- Holds a cantilevered tray arm on the leg of a robot base, and lets the tray come off for transport.
- Datum: the arm's centre line, where it meets the leg.
- Arm: steel tube 40 wide, 60 high, 4 mm wall, square to the leg's face.
- Leg: steel tube 80 mm wide with a 6 mm wall. It has four M6 threads, 18 mm to each side and 48 mm above and below the datum.
- Worst load, from a full tray: 450 N down and 217 N m of bending.
- Coolant mist. Yearly need: 240.

The arm is steel and has to be joined for good on one side and unscrewed on the other. A flat S235 plate does both: the tube is welded to its middle, and four M6 screws hold it to the leg.

The plate is 60 × 130 mm. Under load it pivots on its lower edge, 113 mm below the upper screws. They take 217 / 0.113 = 1.9 kN together, or about 1 kN each.

That pull bends the plate over the 18 mm between screws and tube. At 9.53 mm thick this gives 38 MPa. The leg pushes back as hard on the lower edge, 35 mm below the tube, and this gives 74 MPa, a third of S235's yield. Half the thickness would give four times that, about 300 MPa: the plate would bend for good, and let the tray droop.

Laser cutting makes the outline, its 6 mm corners and the 6.6 mm holes in one pass, and tumbling takes off the burrs. Once welded, plate and arm are painted against the coolant mist.

CAD program (build123d, mm):

```python
"""End plate."""

import math
from build123d import *

CLEAR = {3: 3.4, 4: 4.5, 5: 5.5, 6: 6.6, 8: 9, 10: 11, 12: 13.5}  # ISO 273
END_PLATE_T = 9.53
END_PLATE_SCREWS = [(x, z) for x in (-18, 18) for z in (-48, 48)]
UP = (0, 0, 1)
CUT = Mode.SUBTRACT
ORIGIN = [(0, 0)]


def polar(radius, angle, about=(0, 0)):
    return (about[0] + radius * math.cos(math.radians(angle)), about[1] + radius * math.sin(math.radians(angle)))


def heading(a, b):
    return math.degrees(math.atan2(b[1] - a[1], b[0] - a[0]))


def at_z(z, points=ORIGIN):
    return [(x, y, z) for x, y in points]


def outline(*circles):
    """The outline drawn taut round circles (x, y, radius), anticlockwise; a negative radius is a hollow."""
    tangents = []
    for a, b in zip(circles, circles[1:] + circles[:1]):
        out = heading(a, b) - math.degrees(math.acos((a[2] - b[2]) / math.dist(a[:2], b[:2])))
        tangents.append((polar(a[2], out, a), polar(b[2], out, b), polar(1, out + 90)))
    with BuildSketch() as sketch:
        with BuildLine():
            for (start, end, way), following in zip(tangents, tangents[1:] + tangents[:1]):
                Line(start, end)
                if math.dist(end, following[0]) > 1e-6:
                    TangentArc(end, following[0], tangent=way)
        make_face()
    return sketch.sketch


def oblong(x0, x1, y0, y1, r=0):
    return outline((x0 + r, y0 + r, r), (x1 - r, y0 + r, r), (x1 - r, y1 - r, r), (x0 + r, y1 - r, r))


def centred(width, height, r=0):
    return oblong(-width / 2, width / 2, -height / 2, height / 2, r)


def slab(sketch, start, end, mode=Mode.ADD, plane=Plane.XY):
    """Extrudes a sketch between two levels of a plane."""
    extrude(plane.offset(start) * sketch, amount=end - start, dir=plane.z_dir, mode=mode)


def facing(points, out):
    return [Plane(origin=point, z_dir=out).location for point in points]


def holes(points, out, d, depth, sink=0):
    """Holes from points on a face that looks along out; sink is the depth of a 90 degree countersink."""
    with Locations(*facing(points, out)):
        Cylinder(d / 2, depth, align=(Align.CENTER, Align.CENTER, Align.MAX), mode=CUT)
        if sink:
            Cone(d / 2, d / 2 + sink, sink, align=(Align.CENTER, Align.CENTER, Align.MAX), mode=CUT)


with BuildPart() as plate:
    slab(centred(60, 130, 6), 0, END_PLATE_T)
    holes(at_z(END_PLATE_T, END_PLATE_SCREWS), UP, CLEAR[6], END_PLATE_T)

result = plate.part
```
